Design the cover that closes the top and sides of a heated bench instrument. Positions are in mm: across from centre (positive to the right, seen from the front), forward from the rear plane, up from the chassis floor.

- Chassis: floor 220 wide; rear wall 83.6 high, its inner face 3.5 forward, with a 2.5 bend radius at its foot. M4 screws come up at (±102, 30) and (±102, 200).
- Console: 226 wide, 85 high, starting 230.3 forward. Its lip, 206 wide with its top 83.9 up, reaches back to 227.3.
- Surround: lies on top, 128 × 106, centred 124 forward. Its skirt, 110 × 88, passes down inside. M2.5 screws enter it from below at ±60, ±35 from its centre.
- Column collar: 27.5 neck, 27 forward; it snaps under sheet up to 1.3 thick.
- Earth: an M4 self-clinching stud, pressed into the cover at (103, 60).

The bay under the surround runs at 120 °C, so air must pass through both sides. Solvent gets wiped off the outside. Touchable metal must be earthed. Quantity: 1,000 a year.

The cover has to match the console's outline, let air past the bay and come off downward-facing screws. I make it from 1 mm steel DC01, laser-cut with four bends. Steel is about three times as stiff as aluminium of equal thickness, which helps where the bay's opening leaves only 57.5 mm of top on each side. The collar's snap also accepts 1 mm sheet.

- Outside it is 226 × 85 mm and 230 mm long, leaving a 0.3 mm seam at the console.
- Flanges 18 mm wide turn in along the bottom and hold clinch nuts for the screws. They stop 12 mm from the ends; at the back this clears the chassis bend. Bends carried on to the ends would have only about 2.5 mm of metal past the wall there, too little for the press brake to turn. So the last 11 mm of each wall run straight down to the bottom edge, parted from the flange end by a slit 1 mm wide and 3 mm high, which reaches 0.8 mm above the bend.
- The 111 × 89 mm opening gives the skirt 0.5 mm a side and keeps 3 mm of metal beside the screw holes. The surround hides its edge.
- Nine slots of 3.5 × 35 mm in each side, centred on the bay, open about 1,100 mm² a side.

It is powder-coated, with the earth point masked.

The model, in FreeCAD:

```python
"""Cover. Places forward of the rear plane have negative Y; Z is up from the chassis floor."""

import FreeCAD as App
import Part
from FreeCAD import Vector

WIDTH = 226
HEIGHT = 85
COVER_L = 230
COVER_T = 1
BEND_R = 1.2
VENTS, VENT_PITCH, VENT, VENT_Z = 9, 8, (3.5, 35), 40
RETURN, RETURN_GAP = 18, 12  # the cover's flanges, and how far they stop from its ends
SLIT_W, SLIT_H = 1, 3  # bend relief beside each flange end
COVER_SCREWS = [(x, y) for x in (-102, 102) for y in (-30, -200)]
CLINCH_HOLE = 5.4
BAY_Y = -124
BLOCK = (105, 83, 45)
BAY = (BLOCK[0] + 1, BLOCK[1] + 1)
FRAME_HOLE = (BAY[0] + 5, BAY[1] + 5)
FRAME_SCREW_HOLE = 2.9
FRAME_SCREWS = [(x, y) for x in (-60, 60) for y in (-35, 35)]
COVER_EARTH_AT = (103, -60)
COLUMN_Y = -27
COLLAR_HOLE = 27.8

X, Y, Z = Vector(1, 0, 0), Vector(0, 1, 0), Vector(0, 0, 1)


def rounded_box(size, corner, radius, axis):
    """A box with its four edges along the axis rounded."""
    box = Part.makeBox(*size, corner)
    edges = [e for e in box.Edges if abs(e.tangentAt(e.FirstParameter).dot(axis)) > 0.9]
    return box.makeFillet(radius, edges)


def hole(x, y, z, diameter):
    """A cutter through the sheet whose underside is at z."""
    return Part.makeCylinder(diameter / 2, 3 * COVER_T, Vector(x, y, z - COVER_T))


outer = BEND_R + COVER_T
cover = rounded_box((WIDTH, COVER_L, HEIGHT), Vector(-WIDTH / 2, -COVER_L, 0), outer, Y)
cover = cover.cut(
    rounded_box(
        (WIDTH - 2 * COVER_T, COVER_L + 2, HEIGHT - 2 * COVER_T),
        Vector(-WIDTH / 2 + COVER_T, -COVER_L - 1, COVER_T),
        BEND_R,
        Y,
    )
)
cover = cover.cut(
    Part.makeBox(WIDTH - 2 * RETURN, COVER_L + 2, 4, Vector(-WIDTH / 2 + RETURN, -COVER_L - 1, -2))
)
# Past the flanges the bends are cut away, and the walls run straight to the bottom edge.
end_wall = RETURN_GAP - SLIT_W
for y, start in ((0, -end_wall), (-COVER_L, -COVER_L)):
    cover = cover.cut(
        Part.makeBox(
            WIDTH + 2, 2 * RETURN_GAP, 2 * SLIT_H, Vector(-WIDTH / 2 - 1, y - RETURN_GAP, -SLIT_H)
        )
    )
    for x in (-WIDTH / 2, WIDTH / 2 - COVER_T):
        cover = cover.fuse(Part.makeBox(COVER_T, end_wall, SLIT_H, Vector(x, start, 0)))

cuts = []
for i in range(VENTS):
    y = BAY_Y + (i - (VENTS - 1) / 2) * VENT_PITCH
    corner = Vector(-WIDTH, y - VENT[0] / 2, VENT_Z - VENT[1] / 2)
    cuts.append(rounded_box((2 * WIDTH, *VENT), corner, 0.5, X))

top = HEIGHT - COVER_T
cuts.append(
    rounded_box(
        (*FRAME_HOLE, 3 * COVER_T),
        Vector(-FRAME_HOLE[0] / 2, BAY_Y - FRAME_HOLE[1] / 2, top - COVER_T),
        1,
        Z,
    )
)
cuts += [hole(x, BAY_Y + y, top, FRAME_SCREW_HOLE) for x, y in FRAME_SCREWS]
cuts.append(hole(0, COLUMN_Y, top, COLLAR_HOLE))
cuts += [hole(x, y, 0, CLINCH_HOLE) for x, y in COVER_SCREWS]
cuts.append(hole(*COVER_EARTH_AT, 0, 4))

result = cover.cut(cuts).removeSplitter()
Part.show(result)
```
